- Keeps loose leads off the spinning armature of a motor's holding brake. Distances run rearward from the armature's front face.
- Armature: 42 diameter, from 0 to 3, moving 0.2 rearward. Its hub flange behind it is 38 across and ends at 6.5.
- In front: the brake's fixed body, also 42, and a lead outlet that sticks out beyond it and ends at -1.
- Behind: a wall at 7 with a round seat, 45.05 diameter and 2 deep. Three notches 17 wide cut through wall and seat; leads come forward through one of them.
- Outside: leads at radius 22.6 and beyond, three screws from radius 23.5.
- Permanent magnets close by; 6000 rpm; 3000 a year.

There are 1.6 mm between the armature and the nearest lead, and the guard has to share them with its running clearance. It is a tube of 43.2 mm bore and 45 mm outside: 0.6 mm clear of the armature, with a 0.9 mm wall.

So thin a ring must be round, so it is turned, bored and parted off from 6061 tube in one holding. Aluminium does not disturb the brake's magnets.

The length is 9.5 mm. At the rear it fills the 2 mm seat, where retaining compound holds it. At the front it reaches 0.5 mm past the armature's face and over the fixed body, so no lead can slip in between. That end stands 0.5 mm behind the lead outlet. If the bond ever let go, the outlet would stop the tube on that side after 0.5 mm, but the far side could tip out of the seat and the tube rub on the armature. So the bond must hold; it carries only the tube's own 3 g.

Leads cross both ends only 0.1 mm away, near enough to chafe on a sharp edge. So the outer edge of each end is rounded by 0.3 mm, and a 0.1 mm chamfer deburrs the bore. At the end that is parted off, both are cut before the parting tool goes through. The round at the rear takes 0.3 mm from the length of the bond, which is still ample for 3 g.

CAD program (build123d, mm):

```python
"""Armature guard. Its front end is at z = 0, which is -0.5 in the brief; z runs rearward."""

from build123d import *

GUARD_BORE, GUARD_D, GUARD_Z = 43.2, 45, 141.5  # a tube that keeps the leads off the turning armature; its front end and the seat's floor are measured from the motor's mounting face
GUARD_SEAT_Z = 151


def turned(outline, mode=Mode.ADD):
    """Revolves a closed outline of (diameter, z) about z."""
    with BuildSketch(Plane.XZ, mode=Mode.PRIVATE) as half:
        Polygon(*[(d / 2, z) for d, z in outline], align=None)
    return revolve(half.sketch, Axis.Z, mode=mode)


def ring(bore, outside, z, length, lead=0, edge=0, mode=Mode.ADD):
    """A ring from z on, with chamfers at its bore (lead) and its outside (edge)."""
    end = z + length
    outline = [(bore, z + lead), (bore + 2 * lead, z), (outside - 2 * edge, z), (outside, z + edge),
               (outside, end - edge), (outside - 2 * edge, end), (bore + 2 * lead, end), (bore, end - lead)]
    return turned(list(dict.fromkeys(outline)), mode)


bore = GUARD_BORE
outside = GUARD_D
length = GUARD_SEAT_Z - GUARD_Z
lead = 0.1  # deburrs the bore
edge = 0.3  # radius of the outer edges, which leads cross 0.1 away

with BuildPart() as part:
    ring(bore, outside, 0, length, lead)
    fillet([e for e in part.edges().filter_by(GeomType.CIRCLE) if abs(e.radius - outside / 2) < 0.01], edge)

result = part.part
```
